- Lifts a quarter of a 30 g indoor quadcopter: 0.074 N in hover. It turns anticlockwise seen from above.
- Datum: top of the motor's guard, on the shaft axis.
- Shaft: 0.8 mm steel, tip 4.2 above the datum, driven directly. The guard has a 4.0 mm hole.
- Motor: 0.45 N mm rated; about 18,300 rpm is wanted in hover.
- Neighbouring rotor axes are 63.5 mm apart; discs should stay 10 mm clear of each other.
- Nothing may stand more than 12 mm above the datum.
- It hits walls and fingers, and must bend and not splinter. It is pushed on by hand and has to stay on.
- The toolroom fills no wall under 0.75 mm in polyolefins.
- 400,000 a year.

Polypropylene bends in a crash and comes back, so I accept the toolroom's 0.75 mm wall. The outer blade is about 0.8 mm thick between bevels, and the edges and tips thin to 0.2 mm. A thinner blade would fly better. But the program measures thickness upright: with 0.8 mm at 6 mm radius and 0.75 mm at 9 mm, the wall between the bevels would be only about 0.68 mm square to the pitched blade, 0.07 mm less than the toolroom fills. So the last figure in the rows of `BLADE_ROWS` is 1 mm at 3 mm radius, 0.9 mm at 6 mm and 0.85 mm from 9 mm outward. Square to the blade, that leaves about 0.77 mm at 6 to 9 mm radius. The rows on either side have a little more, because the smooth loft can sag between rows.

At 48.6 mm across, the discs stay almost 15 mm apart. Hover needs a wash of √(0.074/(2 × 1.2 × 0.00186)) = 4 m/s. A pitch of 20 mm gives 0.020 × 18,300/60 = 6.1 m/s, which leaves the blades a working angle. They twist from 26° near the hub to about 7.5° at the tip, and the chord reaches 8.75 mm.

The hub is 4.5 mm across. Its bore is 0.75 mm for the 0.8 mm shaft and held to ±0.03 mm, so the widest one still grips. The bore is blind at 3.8 mm: the shaft's tip stops the hub 0.4 mm above the guard. The fit stretches the bore by 6.7%, so long-term grip needs a test.

The model, in build123d:

```python
"""Propeller B. The origin is on the shaft's axis at the hub's underside, 0.4 mm above the brief's datum, with z up.

MOTOR_FACE and HUB_UNDER are heights above the ground on which the quadcopter stands.
"""

import functools
import math
from build123d import *

LEAD_IN = 0.3
MOTOR_FACE = 26.5
SHAFT_L = 5.5
HUB_R, HUB_H, HUB_UNDER, HUB_TOE_R, HUB_EDGE = 2.25, 5.1, 28.2, 2.05, 0.9
HUB_BAND = (1.1, 4.0)
BORE_D, BORE_DEPTH = 0.75, MOTOR_FACE + SHAFT_L - HUB_UNDER  # the shaft's end stops the hub clear of the guard
PROP_R = 24.3
# radius, leading edge, trailing edge, greatest thickness; this is upright, and leaves the toolroom's 0.75 mm square to the pitched blade
BLADE_ROWS = ((0.5, 1.9, 2.1, 1.5), (3, 2.35, 3.05, 1.0), (6, 2.85, 3.7, 0.9), (9, 3.25, 4.3, 0.85), (12, 3.55, 4.8, 0.85), (15, 3.7, 5.05, 0.85), (18, 3.45, 4.95, 0.85),
              (21, 2.6, 4.35, 0.85), (23.2, 1.35, 3.1, 0.85))
BLADE_TIP, BLADE_Z, BLADE_EDGE = 0.9, 2.9, 0.2
AEROFOIL = (0, 0.85, 1, 1, 1, 1, 1, 1, 0.9, 0)  # how full the section is at even steps from tail to nose
BLADE_PITCH, BLADE_ROOT_ANGLE, BLADE_CAMBER = 20.0, 26, 0.05  # mm a turn, the steepest angle, and a share of the chord
BLADE_TRIM = 0.1  # the sections run so far past the outline
BLADE_SECTIONS = (*BLADE_ROWS, (PROP_R + BLADE_TRIM, 0.3, 2.1, BLADE_EDGE))


def camber_line(row, lift=0.0):
    """A blade's section from tail to nose as (y, z); lift 1 is its back, -1 its face."""
    radius, lead, trail, thickness = row
    slope = min(BLADE_PITCH / (2 * math.pi * max(radius, HUB_R)), math.tan(math.radians(BLADE_ROOT_ANGLE)))
    chord, points = lead + trail + 2 * BLADE_TRIM, []
    for k, full in enumerate(AEROFOIL):
        along = k / (len(AEROFOIL) - 1)
        y = along * chord - trail - BLADE_TRIM
        middle = BLADE_Z + (y + BLADE_TIP / 2) * slope - BLADE_CAMBER * chord * (2 * along - 1) ** 2
        points.append((y, middle + lift * (BLADE_EDGE + full * (thickness - BLADE_EDGE)) / 2))
    return points


def blade():
    """One blade along x, its leading edge toward +y."""
    with BuildPart() as solid:
        for row in BLADE_SECTIONS:
            back, face = camber_line(row, 1), camber_line(row, -1)
            with BuildSketch(Plane.YZ.offset(row[0])):
                with BuildLine():
                    Spline(*back)
                    Line(back[-1], face[-1])
                    Spline(*face[::-1])
                    Line(face[0], back[0])
                make_face()
        loft()
        with BuildSketch():
            with BuildLine():
                edge = Spline(*[(r, lead) for r, lead, _, _ in BLADE_ROWS], (PROP_R, -BLADE_TIP), *[(r, -trail) for r, _, trail, _ in BLADE_ROWS[::-1]])
                Line(edge @ 1, edge @ 0)
            make_face()
        extrude(amount=HUB_H + 1, mode=Mode.INTERSECT)
    return solid.part


@functools.cache
def make_propeller_b():
    """Turns anticlockwise, seen from above."""
    with BuildPart() as propeller:
        with BuildSketch(Plane.XZ):
            with BuildLine():
                Polyline((0, HUB_H), (0, BORE_DEPTH), (BORE_D / 2, BORE_DEPTH), (BORE_D / 2, LEAD_IN), (BORE_D / 2 + LEAD_IN, 0), (HUB_TOE_R, 0), (HUB_R, HUB_BAND[0]), (HUB_R, HUB_BAND[1]))
                shoulder = JernArc((HUB_R, HUB_BAND[1]), (0, 1), HUB_EDGE + 0.1, 80)
                TangentArc((0, HUB_H), shoulder @ 1, tangent=(1, 0))
            make_face()
        revolve(axis=Axis.Z)
        with PolarLocations(0, 2):
            add(blade())
    return propeller.part


result = make_propeller_b()
```
